An operator's touch panel rests in a cradle on a loose floor stand beside a robot cell. This part is the column between the stand's foot and the cradle.

- The foot is a round plate with its upper face 10 mm above the floor. An 8 mm vent hole in its middle must open into the column if the column is hollow.
- The cradle is a flat plate that slopes by 29°. On the column's axis its underside is 897.7 mm above the floor.

- Pressing the panel's buttons loads the top; allow for 20 N from any side.
- The top should give by no more than 3 mm.
- Coolant splashes and mopping; no paint.
- One per cell, 150 a year.

Stainless 304 needs no paint, and square tube gives the sloping cradle a straight edge to be lined up on. Round tube would need a jig to set the slope's direction.

I take 25 x 25 x 1.5 mm. At the foot, 20 N gives 20 x 888 / 973 mm³ = 18 MPa. The top moves by 20 x 888³ / (3 x 193,000 x 12,170) = 2.0 mm, so stiffness and not strength sets the size.

The lower end is sawn square. The upper end is sawn at 29°, so the cradle plate lies on the full rim and the weld has no gap to fill. On its axis the tube is 887.7 mm long; the bevel makes one side about 14 mm longer than the opposite one. The 22 mm bore spans the vent hole, so hot air escapes while the second end is welded.

The model, in CadQuery:

```python
"""Stand tube. z = 0 is its lower end, on the foot's upper face, 10 mm above the floor."""

import math
import cadquery as cq

STAND_FOOT = (260, 10)
STAND_TUBE = 25
STAND_WALL = 1.5
PENDANT_TILT = 29
CRADLE_SHEET = 2
PENDANT_BACK_Z = 900


def slab(wide, high, r, z0, z1):
    return (
        cq.Workplane("XY", origin=(0, 0, z0))
        .rect(wide, high)
        .extrude(z1 - z0)
        .edges("|Z")
        .fillet(r)
    )


def tube(wide, high, wall, z0, z1):
    bore = slab(wide - 2 * wall, high - 2 * wall, wall, z0, z1)
    return slab(wide, high, 2 * wall, z0, z1).cut(bore)


STAND_LONG = PENDANT_BACK_Z - CRADLE_SHEET / math.cos(math.radians(PENDANT_TILT)) - STAND_FOOT[1]

above = (
    cq.Workplane("XY", origin=(0, 0, STAND_LONG))
    .transformed(rotate=(PENDANT_TILT, 0, 0))
    .rect(4 * STAND_TUBE, 4 * STAND_TUBE)
    .extrude(2 * STAND_TUBE)
)
stand = tube(STAND_TUBE, STAND_TUBE, STAND_WALL, 0, STAND_LONG + STAND_TUBE).cut(above)

result = stand
```
